This is the front flap of a tilting cash hopper in a safe. All positions are from the pivot axis, with the hopper shut.

- A 16 mm rod on the axis, to which the flap is welded.
- Side walls 308 mm apart; the hopper can drift 1 mm either way.
- Roof underside 175 mm up; its front edge is 13 mm ahead of the axis, level with the safe's front.
- A stop strip hangs from the roof, front face 49 mm behind the axis, from 158 to 175 mm up. The flap must rest on it.
- A pull, 22 mm deep, gets welded on 145 mm up, and must stay behind the safe's front.
- A tray is welded to the flap's back.

The hopper swings out 65 degrees. During the first 22 degrees the chute behind is still open, so the mouth may not gap by more than 10 mm until then. People tug the pull with up to 200 N. Yearly need: 800.

The hard demand is the mouth that must stay almost closed for 22 degrees. A plain flap opens at once, so this one has a lip, folded back from its top edge. The lip is 33 mm long and rises 13 degrees to the rear. Its end is 173 mm from the pivot. Shut, it rests on the stop strip, 9 mm under the roof; opening, it rises to 2 mm under it, and at 22 degrees the gap to the roof's front edge is still only about 5 mm.

The flap is 158 mm high from the axis and leans back 6 degrees. Upright, it would push the 22 mm pull about 10 mm out of the front; leaning, it keeps the pull some 3 mm inside.

It is one piece of 3 mm S235, laser-cut with one bend. 200 N at 145 mm gives 64 MPa at its foot, even without help from the tray. The width of 303 mm leaves 2.5 mm a side, of which drift takes 1 mm.

CAD program (CadQuery, mm):

```python
"""Hopper. The flap, which stands on the pivot rod, and its lip."""

from math import cos, radians, sin
import cadquery as cq

T = 3
HOPPER_W, FLAP_L, FLAP_ANGLE = 303, 158, 84
LIP_L = 33
LIP_ANGLE = 13
ROD_D = 16


def polar(length, angle):
    return cq.Vector(length * cos(radians(angle)), length * sin(radians(angle)))


FLAP_TOP = polar(FLAP_L, FLAP_ANGLE)
LIP_END = FLAP_TOP + polar(LIP_L, LIP_ANGLE)
FLAP_START = polar(ROD_D / 2, FLAP_ANGLE)

# half the sheet's thickness, square to the flap, square to the lip and along the mitre
flap_side = polar(T / 2, FLAP_ANGLE + 90)
lip_side = polar(T / 2, LIP_ANGLE + 90)
mitre = polar(
    T / 2 / cos(radians((FLAP_ANGLE - LIP_ANGLE) / 2)),
    (FLAP_ANGLE + LIP_ANGLE) / 2 + 90,
)
outer = FLAP_TOP + mitre
inner = FLAP_TOP - mitre

result = (
    cq.Workplane("YZ", origin=(-HOPPER_W / 2, 0, 0))
    .polyline(
        [
            FLAP_START + flap_side,
            outer,
            LIP_END + lip_side,
            LIP_END - lip_side,
            inner,
            FLAP_START - flap_side,
        ]
    )
    .close()
    .extrude(HOPPER_W)
    # the bend, with a radius of 1.5 T at mid-thickness
    .edges(cq.selectors.NearestToPointSelector((0, outer.x, outer.y)))
    .fillet(2 * T)
    .edges(cq.selectors.NearestToPointSelector((0, inner.x, inner.y)))
    .fillet(T)
)
```
